- Takes and gives liquid in open wells and through septum caps. The 60 machines built in a year need one each.
- Datum: the flat floor of a 1/4-28 port, facing down. The upper end butts on it, round a 1 mm passage.
- A ferrule fitting for 1.6 mm tube grips the upper end and extends to 15 mm below the datum.
- A sprung foot guides the lower end in a 1.65 mm bore. At rest its face is 238.5 mm below the datum, and its bore is 12.4 mm long from that face.
- At rest the tip must be hidden inside the foot by 1 to 2 mm.
- Piercing thrust: up to 15 N.
- It touches samples, water and ethanol, and is rinsed after each sample.

The fitting and the foot settle the outside at 1.6 mm. The length is 237 mm, which hides the tip 1.5 mm inside the foot. The bore is 1 mm, the same as the port's passage, so there is no step to hold liquid.

Buckling is the risk. The free span between fitting and guide is 211 mm. With I = 0.27 mm⁴, held at the top and only guided below, the needle carries about 24 N against 15 N. A wider bore would reduce that margin.

Stainless 316 suits samples and ethanol. The needle is cut from tube, and its end is turned to a cone 2 mm long, from 1.6 mm down to 1.1 mm. The narrow rim pierces the septum, and the outlet stays on the axis; whether it cuts cores must be tested. The upper end is cut square to seal on the port's floor.

The part in FreeCAD (millimetres):

```python
"""Needle, upright with its tip on z = 0; the port's floor, the brief's datum, lies at z = 237."""

import FreeCAD as App
import Part
from FreeCAD import Vector

RAM_FOOT = 308
SLIDER_Z = 535
PORT_DEPTH = 6.5
FOOT_Z = RAM_FOOT - 5
NEEDLE_TIP, NEEDLE_D, NEEDLE_BORE, NEEDLE_POINT = FOOT_Z + 1.5, 1.6, 1, 2
NEEDLE_L = SLIDER_Z + PORT_DEPTH - NEEDLE_TIP
NEEDLE_CONE = [(NEEDLE_BORE / 2 + 0.05, 0), (NEEDLE_D / 2, NEEDLE_POINT)]
profile = [(NEEDLE_BORE / 2, 0), *NEEDLE_CONE, (NEEDLE_D / 2, NEEDLE_L), (NEEDLE_BORE / 2, NEEDLE_L)]

points = [Vector(x, 0, z) for x, z in profile]
face = Part.Face(Part.makePolygon(points + points[:1]))

result = face.revolve(Vector(0, 0, 0), Vector(0, 0, 1), 360)
Part.show(result)
```
